When a drone lands while drifting, its front leg tries to roll the block that it hangs from, and this strut holds the block to the next frame aft. Measured aft from the block's front face and up from its underside, the strut lies against the block's flat end, 52 mm long and 20 high, which has M6 threads at 8 and 44 mm, 10 mm up; a 9 mm plywood frame begins at 229 mm, with a slot 14.2 high and 6.75 wide centred 12 mm up. Its share of the worst landing is estimated at 285 N m about the middle of the two screws, either way, and left and right sides together need 120 a year.

This is a short beam: fixed at the block, and pushed up or down at the frame with 285 / 0.203 = 1.4 kN. A flat plate on edge does that with the least metal, so I laser-cut it from 4.76 mm 7075 and drill the two holes to 6.2 mm.

The moment is greatest at the rear screw. There the plate is 33.5 mm deep, and with the hole taken out its section modulus is about 720 mm³. It sees 260 N m / 720 mm³ = 360 MPa, against a yield of 503; 6061 would yield at 276.

From its deepest point, 34 mm, the link tapers to 20 mm at the frame, as the moment falls. A tab 14 high and 8.5 long enters the slot, and 3 mm shoulders above and below it stop against the wood. Being flat, the link turns over for the other side.

The model, in build123d:

```python
"""Front drag link."""

from collections import namedtuple
from functools import cache
from build123d import *

SEAM = 0.5
LEG_BLOCK = (118, 20)
BLOCK_WIDTH = 52
LINK_T, LINK_DEPTH, LINK_SCREWS, LINK_TAB, LINK_TAB_AT = 4.76, 34, (8, 44), 14, (12, 89)  # a drag link runs from each leg block to the next frame aft
BEAM_T = 4.76
Frame = namedtuple("Frame", "y t top")
BOW_FRAME = Frame(831, 9, 800)
MAIN_FRAME = Frame(1074, 9, 611)
REAR_FRAME = Frame(1489, 9, 599)
FIREWALL = Frame(1786, 12, 800)
LEG_FRAMES, LINK_FRAMES = (BOW_FRAME, REAR_FRAME), (MAIN_FRAME, FIREWALL)
LEG_Y = tuple(frame.y + frame.t + BEAM_T + BLOCK_WIDTH / 2 for frame in LEG_FRAMES)


def rod(start, way, d, length):
    """A cylinder from start along way: a drill's hole, or a boss."""
    return Solid.make_cylinder(d / 2, length, Plane(start, z_dir=way))


def drill(holes):
    """Takes holes (start, way, diameter, depth) out of the part in hand."""
    add([rod(*hole[:4]) for hole in holes], mode=Mode.SUBTRACT)


def link_holes():
    return [((at, LEG_BLOCK[1] / 2, LINK_T), (0, 0, -1), 6.2, LINK_T + 3) for at in LINK_SCREWS]


@cache
def make_drag_link(row):
    """x aft from the front of a leg block, y up from its underside. Row 0 is the front link, and row 1 the rear one."""
    frame, middle = LINK_FRAMES[row], LINK_TAB_AT[row]
    end, tab, shoulder = frame.y - LEG_Y[row] + BLOCK_WIDTH / 2, LINK_TAB / 2, LINK_TAB / 2 + 3
    with BuildPart() as link:
        with BuildSketch():
            Polygon((1, 0), (BLOCK_WIDTH, 0), (end, middle - shoulder), (end, middle + shoulder), (LINK_SCREWS[1] - 8, LINK_DEPTH), (1, LEG_BLOCK[1]), align=None)
            with Locations((end, middle)):
                Rectangle(frame.t - SEAM, 2 * tab, align=(Align.MIN, Align.CENTER))
        extrude(amount=LINK_T)
        drill(link_holes())
    return link.part


result = make_drag_link(0)
```
